A dispensing valve pours resin beside a robot's roller head, and something must hold it off the head block. The block's flat, upright side is the datum, with two M4 threads 10 mm apart on a level line. The valve's axis stands 52 mm out from it. Its body is 40 mm square with two through holes that match those threads, so long screws can pass from the valve's front into the block. The valve weighs about 0.45 kg, and its hose can tug with 50 N at a point 190 mm below the screws. The holder should be no wider than the valve. Resin drips and solvent are usual here. One per robot makes 60 a year.

The valve's back face is 52 − 20 = 32 mm from the block, and its screws already run straight through. A solid spacer, clamped between the two, needs no fasteners of its own.

The hose decides its height. An outward tug tries to tip the valve about the spacer's upper edge. At 22 mm high the edge is 11 mm from the screws and 201 mm from the tug, so the screws share 50 × 201 / 11 = 914 N, or about 460 N each. That is a modest load for M4.

I make it 40 mm wide, 22 high and 32 long, with corners rounded to 3 mm. It is milled from 6061-T6 bar, from both ends, so the two clamping faces come out flat. Two 4.5 mm holes run through its length. Powder coating lets resin be wiped off.

A sideways tug decides the width and the clamping faces. It twists the valve about the screws with 50 × 0.19 = 9.5 N m, and only friction resists. Two M4 screws of class 8.8, tightened to 3 N m, clamp with about 8 kN. With plain faces they would press at the block mostly round their own holes, some 7 mm from the middle, so with a friction of 0.15 they would hold only 8000 × 0.15 × 0.007 = 8.4 N m. The valve could slip round by the play in the holes, which moves the nozzle by about 10 mm. So the spacer is as wide as the valve. The middle 24 mm of both clamping faces is milled back by 0.5 mm over the full height, and the rest is kept free of powder. I ask the block's designer to keep its side free of powder there too, over 40 × 22 mm. The spacer bears nowhere nearer than 12 mm to the middle, and holds at least 8000 × 0.15 × 0.012 = 14 N m, one and a half times the tug.

The model, in OpenSCAD:

```openscad
// Valve arm. x runs from the head block toward the valve, and z is up. The block's side is at x = 26, and the screws are at z = 470.

$fn = 96;

VALVE_X = 78;
VALVE_Z = 470;
CLEAR = 4.5;  // M4
VALVE_SCREWS = [[-5, VALVE_Z], [5, VALVE_Z]];
eps = 0.01;

// Extrudes a sketch in (y, z) from x = start to x = end.
module pad(start, end) {
    translate([start, 0, 0])
        rotate([90, 0, 90])
            linear_extrude(end - start)
                children();
}

module rect(x0, x1, y0, y1, radius = 0) {
    translate([x0 + radius, y0 + radius])
        offset(r = radius)
            square([x1 - x0 - 2 * radius, y1 - y0 - 2 * radius]);
}

module drill(d, start, end, points) {
    pad(start, end)
        for (p = points)
            translate(p)
                circle(d = d);
}

difference() {
    pad(26, VALVE_X - 20)
        rect(-20, 20, VALVE_Z - 11, VALVE_Z + 11, 3);

    // Both clamping faces are milled back in the middle, to bear far out against twisting; the rest of them stays free of powder
    for (span = [[26 - eps, 26.5], [VALVE_X - 20.5, VALVE_X - 20 + eps]])
        pad(span[0], span[1])
            rect(-12, 12, VALVE_Z - 12, VALVE_Z + 12);

    drill(CLEAR, 26 - eps, VALVE_X, VALVE_SCREWS);
}
```
